A small gear on the rear end of a 12 mm shaft turns a robot's tool flange. It is yours to draw, 400 a year.

Zero is the rear face of the shaft's 12 × 24 × 6 ball bearing; count backward. The bearing sits flush in the end of a 30 mm tube that turns at another speed, so only the inner ring (about 15.8 mm outside) may be touched. The shaft has a 4 × 4 × 8 key that stands 1.5 mm proud, centred at 8 mm, and a circlip groove that starts at 13. A housing wall stands at 18.

The pinion has 42 teeth of module 1.25, on a centre distance of 55 mm, with its teeth from 2 to 14 mm. Load: about 2 N m, reversing, up to 4,650 rpm, in grease. Backlash counts.

With 55 mm between centres and 42 teeth on the pinion, the wheel gets 2 × 55/1.25 − 42 = 46. At 2 N m each tooth carries only 2/0.02875 = 70 N, so a 10 mm face is ample. 42CrMo4, hobbed and then gas-nitrided, gives hard flanks without the warp of a quench. The teeth are thinned by 0.05 mm for running play.

The wheel fills the 13 mm between bearing and circlip. The teeth take the rear 10 mm, inside the pinion's width. A 20 mm hub, 2 long, keeps them 3 mm off the turning tube, and ends in a nose of 15 mm, 1 long, which bears on the inner ring alone.

The 12 mm bore has a keyway right through, so it can be cut in one pass and the wheel slides on over the key. It reaches 7.7 mm from the axis, past the nose's radius of 7.5, and so leaves a 4 mm gap in the nose; the rest of the nose still bears on the inner ring.

The part in FreeCAD (millimetres):

```python
"""Axis 6 wheel. Z points forward along the shaft; the brief's zero, the bearing's rear face, is at Z = -52, and the wheel reaches back to Z = -65."""

import math
import FreeCAD as App
import Part
from FreeCAD import Vector

MODULE, TEETH = 1.25, 46
BACKLASH = 0.04
WHEEL_X = -65
WHEEL_W = 10
TUBE_BACK = -52
KEY_W, KEY_H, KEY_SUNK = 4, 4, 2.5  # DIN 6885 A
BORE_D = 12
EDGE = 0.3

ORIGIN, Z_AXIS = Vector(0, 0, 0), Vector(0, 0, 1)


def polar(r, angle):
    return r * math.cos(math.radians(angle)), r * math.sin(math.radians(angle))


def turn(points):
    """Revolves an outline of (radius, height) about Z."""
    corners = [Vector(r, 0, z) for r, z in points]
    face = Part.Face(Part.makePolygon(corners + corners[:1]))
    return face.revolve(ORIGIN, Z_AXIS, 360)


def keyway_depth(d):
    return d / 2 - KEY_SUNK + KEY_H + 0.2


def keyway(d, z0, z1):
    return Part.makeBox(keyway_depth(d), KEY_W, z1 - z0, Vector(0, -KEY_W / 2, z0))


def flank(module, teeth, r, backlash):
    """Half the angle of a 20 degree involute tooth at radius r, in degrees."""
    pitch = module * teeth / 2

    def involute(radius):
        a = math.acos(min(pitch * math.cos(math.radians(20)) / radius, 1))
        return math.tan(a) - a

    return math.degrees((math.pi * module / 2 - backlash) / (2 * pitch) + involute(pitch) - involute(r))


def tooth_gaps(module, teeth, z0, z1):
    """The gaps between spur teeth; a tooth stands on +X."""
    pitch, step = module * teeth / 2, 360 / teeth
    side = [(r, step / 2 - flank(module, teeth, r, BACKLASH * module))
            for r in (pitch + 1.1 * module, pitch, pitch - 0.95 * module)]
    foot = (pitch - 1.25 * module, max(side[2][1] - math.degrees(0.33 * module / pitch), 0.05 * step))
    heel = (pitch - 1.17 * module, side[2][1] - math.degrees(0.11 * module / pitch))

    def at(point, way):
        return Vector(*polar(point[0], step / 2 + way * point[1]), z0)

    def arc(points, way):
        return Part.Arc(*[at(point, way) for point in points]).toShape()

    edges = [
        Part.makeLine(at(side[0], 1), at(side[0], -1)),
        arc(side, -1),
        arc((side[2], heel, foot), -1),
        Part.makeLine(at(foot, -1), at(foot, 1)),
        arc((foot, heel, side[2]), 1),
        arc(side[::-1], 1),
    ]
    gap = Part.Face(Part.Wire(edges)).extrude(Vector(0, 0, z1 - z0))
    return [gap.rotated(ORIGIN, Z_AXIS, k * step) for k in range(teeth)]


def tip_d(module, teeth):
    return module * (teeth + 2)


back, front, d = WHEEL_X, WHEEL_X + WHEEL_W, BORE_D
tip_r, hub_r, nose_r, bore_r = tip_d(MODULE, TEETH) / 2, (d + 8) / 2, (d + 3) / 2, d / 2

wheel = turn([
    # toothed rim
    (tip_r - EDGE, back),
    (tip_r, back + EDGE),
    (tip_r, front - EDGE),
    (tip_r - EDGE, front),
    # hub
    (hub_r, front),
    (hub_r, TUBE_BACK - 1 - EDGE),
    (hub_r - EDGE, TUBE_BACK - 1),
    (nose_r, TUBE_BACK - 1),
    (nose_r, TUBE_BACK - EDGE),
    (nose_r - EDGE, TUBE_BACK),
    # bore
    (bore_r + EDGE, TUBE_BACK),
    (bore_r, TUBE_BACK - EDGE),
    (bore_r, back + EDGE),
    (bore_r + EDGE, back),
])
# the seam of the blank lies in a tooth gap
wheel = wheel.rotated(ORIGIN, Z_AXIS, 180 / TEETH)
wheel = wheel.cut(tooth_gaps(MODULE, TEETH, back, front))
wheel = wheel.cut(keyway(d, back, TUBE_BACK))

result = wheel
Part.show(result)
```
